A sheet cover over the front of a washing robot keeps the brush's spray off a cable plug. It needs a side wall at each end that also holds it on: 600 a year.

Take the head's pivot as datum, x forward and z up, in mm. The cover is 2 mm aluminium with 2 mm inner bends. Its underside runs from (41, 54) back to (5.5, 54), up to (−35.5, 77), and on to (−45, 77).

The side wall lies flat against the inner face of an 8 mm frame plate. The plate has M4 threads at (−28, 18) and (22, 6); its top edge is 33 high at most. A lug behind the wall has an M4 nut at (−33, 53). The tub's front wall is at x −50.

A 10 mm bush for the pivot is pressed into the plate at the datum, and its end must stay uncovered. The only loads are spray and the cover's own weight.

The side wall has to fill the gap between the frame plate and the cover's folded profile. Its upper edge therefore copies the cover's underside, with radii of 4 and 2 mm at the two bends, so the cover lies on it without gaps and can be welded along the edge. Below, it overlaps the frame plate far enough to reach both threads.

Two legs go down to the screws, and an arch between them leaves the pivot's bush open. The arch's top is 12 mm above the axis, 7 mm clear of the bush. The rear edge stands 5 mm ahead of the tub, so the cover goes on without scraping the paint.

Three 4.5 mm holes give the M4 screws some play, which a welded cover needs. With hardly any load, 2 mm 5052-H32 is plenty, and it matches the cover for welding. It is laser-cut flat and painted once welded.

The model, in FreeCAD:

```python
"""Cheek, drawn flat: x is forward, y is the brief's z, and the head's pivot lies at (308, 110)."""

import math
import FreeCAD as App
import Part
from FreeCAD import Vector

UP = Vector(0, 0, 1)
SHEET = 2
BEND = 2
CLEAR = {3: 3.4, 4: 4.5, 5: 5.5, 6: 6.6, 8: 9}
FRONT_COVER_PATH = [(349, 166), (314, 166), (273, 189), (263, 189)]
CHEEK_LOW, CHEEK_SCREWS = 100, [(280, 128), (330, 116)]
CHEEK_LUG_AT = (275, 163)  # x, z of the screw in its face


def outline(points):
    """A closed face through (u, v) corners; a third number rounds that corner."""
    corners = [Vector(p[0], p[1], 0) for p in points]
    arcs, ends = [], []
    for i, p in enumerate(points):
        corner = corners[i]
        if len(p) > 2:
            back = (corners[i - 1] - corner).normalize()
            ahead = (corners[(i + 1) % len(corners)] - corner).normalize()
            half = back.getAngle(ahead) / 2
            reach = p[2] / math.tan(half)
            start, end = corner + back * reach, corner + ahead * reach
            middle = corner + (back + ahead).normalize() * (p[2] / math.sin(half) - p[2])
            arcs.append(Part.Arc(start, middle, end).toShape())
            ends.append((start, end))
        else:
            arcs.append(None)
            ends.append((corner, corner))
    edges = []
    for i, arc in enumerate(arcs):
        if arc:
            edges.append(arc)
        edges.append(Part.LineSegment(ends[i][1], ends[(i + 1) % len(ends)][0]).toShape())
    return Part.Face(Part.Wire(edges))


def beside(path, t):
    """The path moved t to its left."""
    normals = [Vector(a[1] - b[1], b[0] - a[0], 0).normalize() for a, b in zip(path, path[1:])]
    moves = [normals[0], *[(m + n) / (1 + m.dot(n)) for m, n in zip(normals, normals[1:])], normals[-1]]
    return [(p[0] + t * m.x, p[1] + t * m.y) for p, m in zip(path, moves)]


def holes(d, depth, *places):
    """Holes that go down from the places."""
    return [Part.makeCylinder(d / 2, depth, Vector(*place) - UP * depth) for place in places]


def make_cheek():
    tip, valley, ridge, rear = beside(FRONT_COVER_PATH, SHEET)
    cheek = outline([tip, (*valley, BEND + SHEET), (*ridge, BEND), rear, (rear[0], CHEEK_LOW, 3), (290, CHEEK_LOW, 3), (297, 122, 3), (319, 122, 3),
                     (323, CHEEK_LOW + 6, 3), (tip[0] - 4, CHEEK_LOW + 6, 3), (tip[0] - 4, tip[1] - 16)]).extrude(UP * SHEET)
    return cheek.cut(holes(CLEAR[4], SHEET, *[(x, z, SHEET) for x, z in (CHEEK_LUG_AT, *CHEEK_SCREWS)]))


result = make_cheek()
Part.show(result)
```
